This front shell of a right-angle backplane connector lines up five contact wafers with a header. Sizes run back from the mating face, up from the card's face and sideways from the centre.

- Header: guide channels 2.4 wide and 6.7 deep, centred 8.0 either side, above 17.1 up and below -2.0; a keyway 1.6 wide under the middle, at -4.0. The card may be 0.3 off.
- Wafers: 2.0 thick, every 4.0. Upper edges are 17.6 up at 7.5 back, rising 0.5 degrees rearward. A barb on each stands 0.5 higher, 19.7 to 20.9 back and 1.2 wide. Front tongues, 1.5 thick plus 0.13 of crush rib, stand from -0.9 to 16.3 up and end 5.9 back.
- Spring fingers, -0.6 to 16.3 up, run on almost to the mating face and bend 0.35 sideways. Ground fingers, 1.3 wide near the tip, lie at 15.6 and every 3.6 below, down to 1.2. Signal fingers, 0.65 wide there, lie 1.3 and 2.3 below each, but only 1.3 below the last. The header's like fingers slide in against them, with their tips turned the other way.
- Modules stand every 20.0.
- Loads: 1,125 N down on top once; 65 N sideways from the header's ribs.
- -55 to 85 C, UL 94 V-0.
- 500,000 a year.

Deep, narrow slots, thin walls and a V-0 rating point to injection-moulded PPS-GF40. I draw it along the mating axis, since the finger slots, channels and wafer bay all run that way, with 0.5 degrees of draft. The outer sides must stay parallel, at 19.95 wide for the 20.0 spacing, so slides form them. A third slide forms the flat roof and its latch slot.

The roof rests on the wafers' edges and passes the pressing force straight down. It is 1.0 thick at the front and about 0.8 at the rear. Grooves 2.1 wide guide the wafers, and the barbs rise into a slot 1.5 long across the roof.

In front, each column of fingers has a slot 2.1 wide. Pockets in its wall let the signal tips bend about 0.5 and then stop them, beyond the 0.35 of normal use. The channel mouths flare by at least 0.37 sideways, which gathers a card that is 0.3 off. Behind the nose the side walls are cut away on a slant.

CAD program (FreeCAD, mm):

```python
"""Housing. x = 0 is the mating face, and the part runs back toward -x; z = 0 is the underside of the nose, 4.0 below the card's face."""

import FreeCAD as App
import Part
from FreeCAD import Vector
from math import radians, sqrt, tan

COLUMNS, COLUMN_PITCH = 5, 4.0
PAIRS, PAIR_PITCH, TAIL_PITCH = 4, 3.6, 1.2
TOP_BEAM, REAR_TAIL = 19.6, -24.5  # z of the top ground beam, x of its tail
BELOW_GROUND = (1.3, 2.3)  # the outer and the inner beam of a pair
PLAY = 0.1
CORNER_R = 0.2
CHAMFER = 0.25
LENGTH, WIDTH, HEIGHT, NOSE, WALL, DRAFT = 27.6, COLUMNS * COLUMN_PITCH - PLAY / 2, 22.6, 7.5, 0.8, 0.5
SKIRT, SKIRT_END = 4.55, -13.4  # lower edge of the side walls; behind it they rise at 45 degrees
SKIRT_DRAFT = 3  # the mould shuts along this edge
SLOT_W, SLOT_Y, SLOT_Z = 2.1, -0.15, (1.15, 21.6)  # the slots lie off centre: the header's tips point to -y
END_SLOT_Z, THROAT_W = (2.8, 20.6), 1.1  # the two end slots open into the guide channels between ledges
CHANNEL_W, CHANNEL_Z, LEAD_IN, LIP, NOSE_R = 2.4, (2.0, 21.1), 0.6, 0.4, 0.7
KEY_W, KEY_H = 1.6, 0.5
POCKET_W, POCKET_DEPTH = 0.65, 0.65  # a pocket's floor stops its tip after 0.5 of travel, against overbending
WINDOW_X, TEETH, TOOTH_W = (-21.0, -19.5), ((-1.45, 1.0), (1.45, 0.3)), 0.8  # each tooth: y beside a wafer, length
CEILING, GROOVE_W, GUIDE_H = 21.6, 2.1, 0.7  # the bay, and the grooves between the guide ribs under its roof
OPENING_W, FUNNEL_DEPTH = 1.6, 0.6
ROOT = -5.9
SIGNAL_BEAM = dict(pocket=0.65)
GROUND_BEAM = dict(pocket=1.35)
TONGUE_Z = (3.1, 20.3)
COLUMN_Y = [(i - (COLUMNS - 1) / 2) * COLUMN_PITCH for i in range(COLUMNS)]
GROUNDS = [(REAR_TAIL + k * PAIR_PITCH, TOP_BEAM - k * PAIR_PITCH) for k in range(PAIRS + 1)]  # x of the tail, z of the beam
SIGNALS = [(x + (j + 1) * TAIL_PITCH, z - drop) for x, z in GROUNDS for j, drop in enumerate(BELOW_GROUND)][:-1]
SLOPE = tan(radians(DRAFT))
SKIRT_KNEE = SKIRT + (-NOSE - SKIRT_END) * tan(radians(SKIRT_DRAFT))
SKIRT_LINE = [(-LENGTH, SKIRT_KNEE + LENGTH + SKIRT_END), (SKIRT_END, SKIRT_KNEE), (-NOSE, SKIRT)]
FLOOR = WALL - NOSE  # x of the floor of the channels and the keyway


def span(u0, u1, v0, v1):
    """A rectangle between two pairs of limits."""
    return [(u0, v0), (u1, v0), (u1, v1), (u0, v1)]


def prism(points, sweep):
    """A closed polygon, extruded."""
    return Part.Face(Part.makePolygon([*points, points[0]])).extrude(sweep)


def drafted(corners, x0, x1, draft=DRAFT, radius=0):
    """A convex outline in y and z, counterclockwise from +x, that narrows from x0 to x1. Only square corners take a radius."""
    inset = abs(x1 - x0) * tan(radians(draft))
    sides = [Vector(0, b[0] - a[0], b[1] - a[1]).normalize() for a, b in zip(corners, corners[1:] + corners[:1])]
    turns = list(zip(sides[-1:] + sides[:-1], sides))
    ends, faces = [], []
    for x, shift, r in ((x0, 0, radius), (x1, inset, max(radius - inset, 0))):
        points, edges = [], []
        for (y, z), (before, after) in zip(corners, turns):
            corner = Vector(x, y, z) + (after - before) * (shift / before.cross(after).x)
            points.append((corner - before * r, corner + after * r))
        for i, (before, after) in enumerate(turns):
            start, end = points[i]
            if radius:
                middle = start + after * r + (before - after) * (r / sqrt(2))
                edges.append(Part.Arc(start, middle, end).toShape())
            edges.append(Part.makeLine(end, points[(i + 1) % len(points)][0]))
        faces.append(Part.Face(Part.Wire(edges)))
        ends.append(points)
    near, far = ends
    for i, (before, after) in enumerate(turns):
        j = (i + 1) % len(turns)
        faces.append(Part.Face(Part.makePolygon([near[i][1], near[j][0], far[j][0], far[i][1], near[i][1]])))
        if radius:
            centre = near[i][0] + after * radius
            faces.append(Part.makeLine(near[i][0], far[i][0]).revolve(centre, Vector(1, 0, 0), 90))
    return Part.makeSolid(Part.Shell(faces))


def make_ramps(x, y, depth, width):
    """A ramp for each tip, with ribs between: it opens by width at the face x, and runs out into the wall y after depth."""
    ramps = []
    for rows, beam in ((GROUNDS, GROUND_BEAM), (SIGNALS, SIGNAL_BEAM)):
        bottom = -beam["pocket"] / 2
        ramp = prism(
            [Vector(0, width, bottom), Vector(depth * (1 + PLAY / width), -PLAY, bottom), Vector(0, -PLAY, bottom)],
            Vector(0, 0, beam["pocket"]),
        )
        ramps += [ramp.translated(Vector(x, column + y, z)) for _, z in rows for column in COLUMN_Y]
    return ramps


def make_bay():
    """Room for the wafers, with guide ribs between them and a funnelled opening into the nose for each."""
    half, wall = COLUMN_Y[-1] + GROOVE_W / 2, OPENING_W / 2
    grow = (LENGTH - NOSE) * SLOPE  # the bay widens toward the rear
    bay = drafted(span(-half - grow, half + grow, -grow, CEILING + grow), -LENGTH, -NOSE, radius=PLAY / 2 + grow)
    ribs = [
        drafted(
            span(y + GROOVE_W / 2, y + COLUMN_PITCH - GROOVE_W / 2, CEILING - GUIDE_H, CEILING + GUIDE_H),
            -NOSE,
            -LENGTH,
            radius=CORNER_R,
        )
        for y in COLUMN_Y[:-1]
    ]
    bay = bay.cut(ribs)
    outline = [(-NOSE, -wall - CHAMFER), (FUNNEL_DEPTH - NOSE, -wall), (ROOT, -wall), (ROOT, wall), (-NOSE, wall)]
    opening = prism(
        [Vector(x, y, TONGUE_Z[0] - PLAY) for x, y in outline],
        Vector(0, 0, TONGUE_Z[1] - TONGUE_Z[0] + 2 * PLAY),
    )
    openings = [opening.translated(Vector(0, y, 0)) for y in COLUMN_Y]
    return [bay, *openings, *make_ramps(-NOSE, wall, FUNNEL_DEPTH, CHAMFER)]


def make_window():
    """The toothed slot across the roof, in which the wafers latch."""
    window = Part.makeBox(
        WINDOW_X[1] - WINDOW_X[0], WIDTH - 2 * WALL, HEIGHT - CEILING, Vector(WINDOW_X[0], WALL - WIDTH / 2, CEILING)
    )
    teeth = [
        Part.makeBox(
            2 * length, TOOTH_W, HEIGHT - CEILING, Vector(WINDOW_X[1] - length, y + beside - TOOTH_W / 2, CEILING)
        )
        for beside, length in TEETH
        for y in COLUMN_Y
    ]
    return window.cut(teeth)


def make_channels():
    """Guide channels at the four corners, flared at their mouths across and in height."""
    near, far, (low, high) = COLUMN_Y[-1] - CHANNEL_W / 2, COLUMN_Y[-1] + CHANNEL_W / 2, CHANNEL_Z
    lean = -FLOOR * SLOPE
    bulge = (NOSE_R - sqrt(NOSE_R**2 - LEAD_IN**2 / 2)) / sqrt(2)
    start, end = Vector(0, near - LEAD_IN, 0), Vector(-LEAD_IN, near, 0)
    arc = Part.Arc(start, (start + end) * 0.5 + Vector(bulge, bulge, 0), end).toShape()
    lines = Part.makePolygon([
        end,
        Vector(FLOOR, near + lean, 0),
        Vector(FLOOR, far - lean, 0),
        Vector(-LEAD_IN, far, 0),
        Vector(0, WIDTH / 2 - LIP, 0),
        start,
    ])
    channel = Part.Face(Part.Wire([arc, *lines.Edges])).extrude(Vector(0, 0, HEIGHT))
    outline = [(FLOOR, low - lean), (-LEAD_IN, low), (0, low + LEAD_IN), (0, high - LEAD_IN), (-LEAD_IN, high), (FLOOR, high + lean)]
    between = prism([Vector(x, -WIDTH, z) for x, z in outline], Vector(0, 2 * WIDTH, 0))
    channel = channel.cut(between)
    return [channel, channel.mirror(Vector(0, 0, 0), Vector(0, 1, 0))]


profile = [(0, NOSE * SLOPE), (0, HEIGHT), (-LENGTH, HEIGHT), *SKIRT_LINE, (-NOSE, 0)]
housing = prism([Vector(x, -WIDTH / 2, z) for x, z in profile], Vector(0, WIDTH, 0))
housing = housing.cut(make_bay()).cut(make_window()).cut(make_channels())

# Slots for the beams, chamfered at their mouths, and a pocket for each tip to bend into
for margin, radius, depth, taper in ((0, CORNER_R, ROOT, DRAFT), (CHAMFER, 0, -2 * CHAMFER, 45)):
    slots = []
    for y in COLUMN_Y:
        low, high = END_SLOT_Z if abs(y) == COLUMN_Y[-1] else SLOT_Z
        outline = span(y + SLOT_Y - SLOT_W / 2 - margin, y + SLOT_Y + SLOT_W / 2 + margin, low - margin, high + margin)
        slots.append(drafted(outline, 0, depth, taper, radius))
    housing = housing.cut(slots)
housing = housing.cut(make_ramps(0, SLOT_Y + SLOT_W / 2, -POCKET_DEPTH, POCKET_W))
housing = housing.cut(
    [drafted(span(y - THROAT_W / 2, y + THROAT_W / 2, 0, HEIGHT), 0, ROOT) for y in (COLUMN_Y[0], COLUMN_Y[-1])]
)

# The keyway, open underneath from end to end
key_top = KEY_W / 2 - KEY_H / tan(radians(60))
keyway = [(-KEY_W / 2, -KEY_H), (KEY_W / 2, -KEY_H), (KEY_W / 2, 0), (key_top, KEY_H), (-key_top, KEY_H), (-KEY_W / 2, 0)]
housing = housing.cut(drafted(keyway, 0, FLOOR))

result = housing.removeSplitter()
Part.show(result)
```
